On a robot's upper arm, this closes the opening in the left side, seen from behind with the arm upright, through which cables pass the elbow; 800 a year are needed, and they must keep out splashes and stand daily wiping. Measured along the arm from the shoulder axis, forward of its centre line, and sideways from its mid-plane, the opening's 6 mm rim lies 78 mm out and follows a 47 mm radius about (208, -6) and a 55 mm radius about (345, 0), joined in front by a hollow of 150 mm radius about (268, 191). M3 threads wait in the rim's face, each in a boss of 6.4 mm radius that widens the rim, at (166, -7), (206, 36.5), (276, 36), (343, 51), (396, 4) and (268, -48); a foam strip there is squeezed to 1 mm and pushes back with 50 kPa, and the cables loop out to 92 mm round the elbow end.

The cover is a shallow dish with six screw seats and an otherwise even wall, which suits moulding in ABS; thermoforming wouldn't give the seats. It stands 20 mm high from 79 mm out. With a 2.5 mm wall its flat inside lies at 96.5 mm, 4.5 mm clear of the cable loop. The edge rounds over so that a cloth doesn't catch, and a 5 mm scoop lies in the front of the face.

The foam under the 2.5 mm edge pushes with about 600 × 2.5 × 0.05 = 75 N, only 13 N a screw. What would harm ABS is the screws' own clamp, so each seat has a hole for a pressed-in steel sleeve that lands on the metal rim and sets the 1 mm gap. The screws sit in notches open to the edge, 5 mm above the rim. Their seats are 4 mm thick and may sink a little in the mould, which does no harm, since the heads bear on the sleeves. The notches are drafted and need no slides.

CAD program (FreeCAD, mm):

```python
"""Arm cable cover, in its place on the arm: x points forward, y to the left, z along the arm from the shoulder axis. Points are (x, z)."""

import math
import FreeCAD as App
import Part
from FreeCAD import Vector

ARM_LENGTH = 345
GASKET_GAP = 1
COVER_WALL, COVER_EDGE, COVER_SEAT = 2.5, 13, 5  # wall, rounding of the edge, screw seat above the rim
COVER_FILLET = COVER_WALL / 2  # in the inside corners of the scoops
SCALLOP_R = 4.3  # the notch in which a cover's screw sits
COVER_SLEEVE = {3: (3.2, 4.5), 4: (4.3, 6)}
GRIP = 0.04  # interference of a sleeve in its hole
OVAL = [(-6, 208, 47), (191, 268, -150), (0, ARM_LENGTH, 55)]
OVAL_SEAM = 78
ARM_COVER_HEIGHT = 20
ARM_COVER_SCREWS = [(-7, 166), (36.5, 206), (36, 276), (51, 343), (4, 396), (-48, 268)]
ARM_SCOOP, ARM_SCOOP_DEPTH = [(60, 255, 38), (95, 262, 30), (95, 305, 30), (57, 297, 29)], 5


def arcs(circles, inset=0.0, least=2.0):
    """Start, middle and end of an outline's arc on each of its circles; a corner keeps the least radius."""
    normals = [math.atan2(b[1] - a[1], b[0] - a[0]) - math.acos((a[2] - b[2]) / math.dist(a[:2], b[:2])) for a, b in zip(circles, [*circles[1:], circles[0]])]
    found = []
    for (x, z, r), start, end in zip(circles, [normals[-1], *normals], normals):
        sweep = (end - start) % math.tau if r >= 0 else -((start - end) % math.tau)
        radius = r - inset
        if r >= 0 and inset > 0 and radius < least:
            shift, radius = (least - radius) / math.cos(sweep / 2), least
            x, z = x - shift * math.cos(start + sweep / 2), z - shift * math.sin(start + sweep / 2)
        found.append([(x + radius * math.cos(start + f * sweep), z + radius * math.sin(start + f * sweep)) for f in (0, 0.5, 1)])
    return found


def outline(circles, y, inset=0.0, least=2.0):
    corners = [[Vector(px, y, pz) for px, pz in arc] for arc in arcs(circles, inset, least)]
    edges = []
    for arc, following in zip(corners, [*corners[1:], corners[0]]):
        if (arc[0] - arc[2]).Length > 1e-6:
            edges.append(Part.Arc(*arc).toShape())
        edges.append(Part.makeLine(arc[2], following[0]))
    return Part.Wire(edges)


def lofted(wires, ruled=False):
    return Part.makeLoft(wires, True, ruled, False, 8)


def cushion(circles, y, height, wall=0.0):
    """A cover's body on a plane: steep at the seam, rounding over to a flat face."""
    turns = [math.radians(turn) for turn in range(0, 85, 14)]
    rises = [(height - wall) * math.sin(turn) / math.sin(turns[-1]) for turn in turns]
    return lofted([outline(circles, y + rise, wall + (COVER_EDGE - wall) * (1 - math.cos(turn)) + 0.06 * rise, 7 - wall) for turn, rise in zip(turns, rises)])


def scallop(place, middle, r, height):
    """A drafted notch from a screw's seat upward, open away from the middle."""
    away = Vector(place.x - middle.x, 0, place.z - middle.z).normalize()
    end = place + away * 25
    circles = [(place.x, place.z, r), (end.x, end.z, r + 5)]
    return lofted([outline(circles, place.y + rise, -0.04 * rise) for rise in (0, height)], True)


def scalloped(outside, inside, screws, middles, height):
    """The two sides of a cover whose screws sit in notches at its edge, each in a sleeve that lands on the casting."""
    mouths = [place - Vector(0, COVER_SEAT, 0) for place in screws]
    outer = outside.cut([scallop(place, middle, SCALLOP_R, height) for place, middle in zip(screws, middles)])
    sleeve_r = (COVER_SLEEVE[3][1] - GRIP) / 2
    outer = outer.cut([Part.makeCylinder(sleeve_r, COVER_SEAT, mouth, Vector(0, 1, 0)) for mouth in mouths])
    inner = inside.cut([scallop(mouth - Vector(0, 1, 0), middle, SCALLOP_R + COVER_WALL - 0.6, height) for mouth, middle in zip(mouths, middles)])
    return outer, inner


def side_cover(circles, screws, height, scoop, depth):
    seam = OVAL_SEAM + GASKET_GAP
    bodies = []
    for wall in (0, COVER_WALL):
        floor = seam + height - depth - wall
        dome = cushion(circles, seam, height, wall)
        hollow = lofted([outline(scoop, floor + rise, -wall - 0.3 * rise) for rise in (0, 15)], True)
        hollow = hollow.makeFillet(COVER_FILLET + wall, [e for e in hollow.Edges if abs(e.CenterOfMass.y - floor) < 0.01])
        body = dome.cut(hollow)
        if wall:  # all round the scoop, where it meets the cover's inside
            skins = (hollow.Shells[0], dome.Shells[0])
            rim = []
            for e in body.Edges:
                midpoint = Part.Vertex(e.discretize(3)[1])
                if all(midpoint.distToShape(skin)[0] < 0.001 for skin in skins):
                    rim.append(e)
            body = body.makeFillet(COVER_FILLET, rim)
        bodies.append(body)
    edge = outline(circles, seam, 15, 1)
    middles = [edge.distToShape(Part.Vertex(place))[1][0][0] for place in screws]
    return scalloped(*bodies, screws, middles, height + 10)


screws = [Vector(x, OVAL_SEAM + COVER_SEAT, z) for x, z in ARM_COVER_SCREWS]
sides = side_cover(OVAL, screws, ARM_COVER_HEIGHT, ARM_SCOOP, ARM_SCOOP_DEPTH)

result = sides[0].cut(sides[1])
Part.show(result)
```
